This plate holds the electric motor in the nose of a drone, with the motor behind it and the shaft pointing forward. From the shaft's axis, the motor's foot has four M3 threads, 5 mm deep, on a 25 mm circle at 45° to the vertical, and four air holes of 8.5 mm on a 23 mm circle, midway between them. The shaft is 5 mm thick. The plate is bonded into a round pocket of 36 mm diameter in a PA12 ring, against a shoulder in front whose opening is 32 mm wide. It takes 24 N of forward thrust, 0.57 N m of torque, and about 180 N across the shaft on landing. The motor's foot may reach 80 °C. Yearly need: 200.

The screws must stay tight against a warm motor, which speaks for a stiff laminate that doesn't creep like an unfilled thermoplastic. I use phenolic laminate, routed and drilled from 2.5 mm sheet in one set-up; a flat disc needs no more.

The disc is 35.8 mm across, so it drops into its pocket with 0.1 mm all round and bears on 1.9 mm of the shoulder. Thrust pushes it onto that shoulder. A round disc can't hold the torque by its shape, so it's bonded in, on rim and shoulder, with an epoxy that keeps its strength at 80 °C. The 0.57 N m make 32 N at the rim, or 0.11 MPa on its 281 mm² alone. The bond also keeps the plate on its shoulder when the landing load tips the motor.

Four 3.4 mm holes take the motor's screws. With M3 × 6 screws, 3.5 mm of thread engages and the tip stays clear of the 5 mm depth. Four 8.5 mm vents repeat the motor's own air holes, for 227 mm² in all. The web between a vent and a screw hole is still 3.3 mm. The centre bore of 8 mm clears the shaft by 1.5 mm all round.

The model, in build123d:

```python
"""Firewall."""

import math
from build123d import *

CUT = Mode.SUBTRACT
FIREWALL_T = 2.5
FIREWALL_D = 35.8
MOTOR_PCD = 25
FIREWALL_BORE, MOTOR_SCREW_HOLE, FIREWALL_VENT, VENT_PCD = 8, 3.4, 8.5, 23


def polar(radius, angle):
    return radius * math.cos(math.radians(angle)), radius * math.sin(math.radians(angle))


def circle_of(count, diameter, start=45):
    return [polar(diameter / 2, start + k * 360 / count) for k in range(count)]


with BuildPart() as firewall:
    with BuildSketch():
        Circle(FIREWALL_D / 2)
        Circle(FIREWALL_BORE / 2, mode=CUT)
        with Locations(*circle_of(4, MOTOR_PCD)):
            Circle(MOTOR_SCREW_HOLE / 2, mode=CUT)
        with Locations(*circle_of(4, VENT_PCD, 0)):
            Circle(FIREWALL_VENT / 2, mode=CUT)
    extrude(amount=FIREWALL_T)

result = firewall.part
```
